A ring is needed to hold the front bearing of a spindle motor in its housing when the shaft is pushed rearward, and to keep its grease from the winding; a steady preload of 215 N acts forward, away from the ring. Taking the bearing's rear face as zero, the 100 mm housing bore runs on for 1.5 mm to a flat hub face 136 mm in diameter; four M6 screws come through the hub from the front on a 118 mm circle at 45 degrees, only the outer race beyond 90 mm may be touched, a 66.08 mm shaft collar turns inside at up to 12,000 rpm, and the rotor begins at 11 mm. Yearly need: 3,000.

The screws arrive from the front, so this ring has to be their nut. I turn it from C45 and tap it through, with 6.8 mm of steel for each M6 thread.

A spigot of 99.95 mm centres it in the housing bore. It is 2.2 mm long where the bore leaves 1.5 mm, so a 0.7 mm gap stays open at the hub face and the screws' force lands on the bearing. The face is relieved 2 mm deep inside 90 mm, which keeps it off the inner race.

The bore is 67 mm and leaves 0.46 mm round the collar: close enough to hold grease back, with nothing to rub at 12,000 rpm. Overall it is 134 mm in diameter, just inside the hub, and 9 mm long, 2 mm short of the rotor.

The model, in OpenSCAD:

```openscad
// Bearing cap.

$fn = 192;

CAP_PCD = 118;
FRONT_BEARING = [55, 100, 21];
CAP_D = 134;
CAP_L = 9;
CAP_SPIGOT = 2.2;
CAP_BORE = 67;
RACE_D = 90;

CAP_SPIGOT_D = FRONT_BEARING[1] - 0.05;

eps = 0.01;

module circle_of(pcd, count = 4, start = 45) {
    for (i = [0 : count - 1])
        rotate([0, 0, start + i * 360 / count])
            translate([pcd / 2, 0, 0])
                children();
}

difference() {
    rotate_extrude()
        polygon([
            [RACE_D / 2, 0],
            [CAP_SPIGOT_D / 2 - 0.4, 0],
            [CAP_SPIGOT_D / 2, 0.4],
            [CAP_SPIGOT_D / 2, CAP_SPIGOT],
            [CAP_D / 2, CAP_SPIGOT],
            [CAP_D / 2, CAP_L],
            [CAP_BORE / 2, CAP_L],
            [CAP_BORE / 2, 2],
            [RACE_D / 2, 2]
        ]);

    circle_of(CAP_PCD)
        translate([0, 0, CAP_SPIGOT - eps])
            cylinder(d = 6, h = CAP_L - CAP_SPIGOT + 2 * eps);
}
```
